Users change the drone's batteries through the open tail end of a box 170 mm wide and 76 mm high. Design the door that closes it. The origin is the middle of the opening.

The corner posts have M3 threads at x = ±79.5, at mid-height, for thumb screws. The pack's two leads, 5.2 mm thick, come straight out side by side at x = 57 and 63, 28 mm below the middle, and the door has to go on and off with them in place.

A foam strip, 120 mm wide and 12 mm high, is stuck inside across the middle and presses the pack forward; it pushes back with about 30 N. The door must not short or chafe the leads. The same door also fits a second box, turned upside down. 400 a year.

Bare metal beside live leads is a risk, so the door is phenolic laminate, an insulator. It is a flat piece, routed from 2 mm sheet without a tool of its own; a laser would char the edges, and char conducts.

It measures 168 x 76 mm, 1 mm inside the box at each side, with 3 mm corners. Two 3.4 mm holes take the thumb screws.

The leads pass through a notch open to the lower edge, 14 mm wide and 15 mm high, with rounded inner corners. The door therefore drops over the leads, and nothing has to be unplugged or threaded. Turned by 180 degrees, the same piece suits the second box.

The leads pass only 1.4 mm from the notch's sides, so they can touch them as the drone shakes, and a square rim would chafe them. The notch's rims are therefore rounded to 0.5 mm on both faces. A standard corner-rounding cutter does this on the router, and the sheet is turned over for the second face.

The foam's 30 N bends the door between its screws with about 0.75 N m. Over a section of 76 x 2 mm that is 15 MPa. Strength is ample, but a sheet this thin will bow by some millimetres and ease the foam, so the pack's hold needs a trial fit.

The model, in FreeCAD:

```python
"""Door."""

import FreeCAD as App
import Part
from FreeCAD import Vector

CLEAR = {2.2: 2.5, 3: 3.4, 4: 4.5, 5: 5.5}
BOX_W = 170
BOX_H = 76
POST = 10
DOOR_T, DOOR_NOTCH, DOOR_NOTCH_X, DOOR_HOLE_SHIFT = 2, (14, 15), 60, 0.5
DOOR_NOTCH_RIM = 0.5  # rounds the notch's rims on both faces, against chafing
DOOR_SCREW_X = (BOX_W - POST) / 2 - DOOR_HOLE_SHIFT


def rounded_plate(width, height, radius, x, y):
    """Plate of the door's thickness, centred on (x, y), with rounded corners."""
    box = Part.makeBox(width, height, DOOR_T, Vector(x - width / 2, y - height / 2, 0))
    corners = [e for e in box.Edges if e.BoundBox.ZLength > DOOR_T / 2]
    return box.makeFillet(radius, corners)


def in_notch(e):
    """True for the notch's edges on the top and bottom faces."""
    c = e.CenterOfMass
    on_face = abs(c.z - DOOR_T / 2) > DOOR_T / 4
    return on_face and abs(c.x - DOOR_NOTCH_X) < DOOR_NOTCH[0] / 2 + 0.1


plate = rounded_plate(BOX_W - 2, BOX_H, 3, 0, 0)
for x in (DOOR_SCREW_X, -DOOR_SCREW_X):
    plate = plate.cut(Part.makeCylinder(CLEAR[3] / 2, DOOR_T, Vector(x, 0, 0)))
# the pack's leads lie in this notch
plate = plate.cut(rounded_plate(DOOR_NOTCH[0], 2 * DOOR_NOTCH[1], 4, DOOR_NOTCH_X, -BOX_H / 2))
plate = plate.removeSplitter()

result = plate.makeFillet(DOOR_NOTCH_RIM, [e for e in plate.Edges if in_notch(e)])
Part.show(result)
```
